A picker's folding arm shakes sideways as its gripper moves. Near the folded position, a plastic strip on each side of the arm should run against a rail on the tower.

- Datum: y from the tower's middle plane, heights from the base plate.
- Strips: acetal, sliding faces at y = ±68, passing at up to about 1 m/s, dry.
- Tower front: 3 mm sheet with an opening from y = −71 to 71, heights 205 to 688. M4 threads at y = ±78, heights 243, 377, 511 and 645.
- The tower is welded, so the opening's edge may be 1 mm out. The gap to the strip must be set at assembly.
- Load: light side knocks in every cycle.
- 600 a year, two to a picker.

The strip needs a smooth, hard edge that doesn't rust and can be moved to meet it. A flat bar of 304 stainless steel does this: laser cut, 4 mm thick, deburred and polished. Paint would wear off under the strip.

The rail is 483 mm long, the full height of the opening's straight sides. It is 19 mm wide and centred on the threads, so its inner edge stands at y = 68.5. That leaves 0.5 mm to the strip and overlaps the opening's edge by 2.5 mm, so the strip meets the rail and never the tower.

Four slots, 4.5 mm wide and 2 mm longer than that, let the rail move 1 mm either way. This covers the tower's error. Both long edges are alike, so one piece serves left and right, and a worn rail can be turned over. The corners have a 4 mm radius.

The part in CadQuery (millimetres):

```python
"""Sliding rail. Set against the arm's strip through its slots.
Here x runs across the rail from the line of its threads (y = 78 or -78 on the tower), y is the height above the base plate, and z points away from the tower's front."""

import cadquery as cq

EDGE = 0.3
FRONT_H = 688
V_TOP = 205
RAIL_W = 19
RAIL_T = 4
RAIL_SCREWS = [243 + 134 * k for k in range(4)]
THREAD = {3: (0.5, 3.4, 6.5), 4: (0.7, 4.5, 8), 5: (0.8, 5.5, 9.5), 6: (1, 6.6, 11), 8: (1.25, 9, 15), 16: (2, 17.5, 26)}

rail = (
    cq.Workplane("XY")
    .moveTo(0, (V_TOP + FRONT_H) / 2)
    .rect(RAIL_W, FRONT_H - V_TOP)
    .extrude(RAIL_T)
    .edges("|Z")
    .fillet(4)
)

slots = (
    cq.Workplane("XY")
    .pushPoints([(0, h) for h in RAIL_SCREWS])
    .slot2D(2 + THREAD[4][1], THREAD[4][1])
    .extrude(RAIL_T)
)

rail = rail.cut(slots).faces("|Z").edges().chamfer(EDGE)

result = rail
```
